Each motor needs a rating plate that stays readable for its working life. It carries about ten lines of data and a serial number, and is read from above with the motor installed.

It goes on the flat top of a black anodised housing. Measured from the motor's mounting face, the free length runs from 14 mm, where the housing begins, to 108 mm, where the socket's block stands. The plain strip between the cooling grooves is 45 mm wide, centred on the shaft.

The surface reaches about 90 °C and gets oil mist and hosing. There is no load on the plate, but rags catch on raised edges and sharp corners. We use 10,000 a year.

Oil, water and 90 °C rule out paper, so this is a printed polyester label with adhesive on its back. A steel-rule die cuts the outline, which is cheaper than an engraved metal plate and needs no holes in a sealed housing.

The label is 36 mm wide on the 45 mm strip, so a label stuck on slightly askew still lies wholly on flat metal and doesn't bridge a groove. It is 56 mm long, about 5 mm for each of ten lines and a serial number, and leaves nearly 20 mm free at either end.

At 0.1 mm thick it offers rags little edge to catch. The corners are rounded to 1.5 mm, because a sharp corner is where a label starts to peel.

The part in FreeCAD (millimetres):

```python
"""Motor label. The origin is the middle of its glued face, 62 mm behind the motor's mounting face; y runs rearward along the shaft and z up."""

import FreeCAD as App
import Part
from FreeCAD import Vector

MOTOR_LABEL = (36, 56)
LABEL_T = 0.1


def centred(at, w, h, radius):
    """Face of a rectangle with rounded corners, centred on a point in XY."""
    x0, x1 = at[0] - w / 2, at[0] + w / 2
    y0, y1 = at[1] - h / 2, at[1] + h / 2
    corners = [
        (Vector(x1 - radius, y0 + radius, 0), 270),
        (Vector(x1 - radius, y1 - radius, 0), 0),
        (Vector(x0 + radius, y1 - radius, 0), 90),
        (Vector(x0 + radius, y0 + radius, 0), 180),
    ]
    arcs = [Part.makeCircle(radius, c, Vector(0, 0, 1), a, a + 90) for c, a in corners]
    edges = []
    for i, arc in enumerate(arcs):
        following = arcs[(i + 1) % 4]
        start = arc.valueAt(arc.LastParameter)
        end = following.valueAt(following.FirstParameter)
        edges += [arc, Part.makeLine(start, end)]
    return Part.Face(Part.Wire(edges))


size = MOTOR_LABEL

label = centred((0, 0), *size, 1.5).extrude(Vector(0, 0, LABEL_T))

result = label
Part.show(result)
```
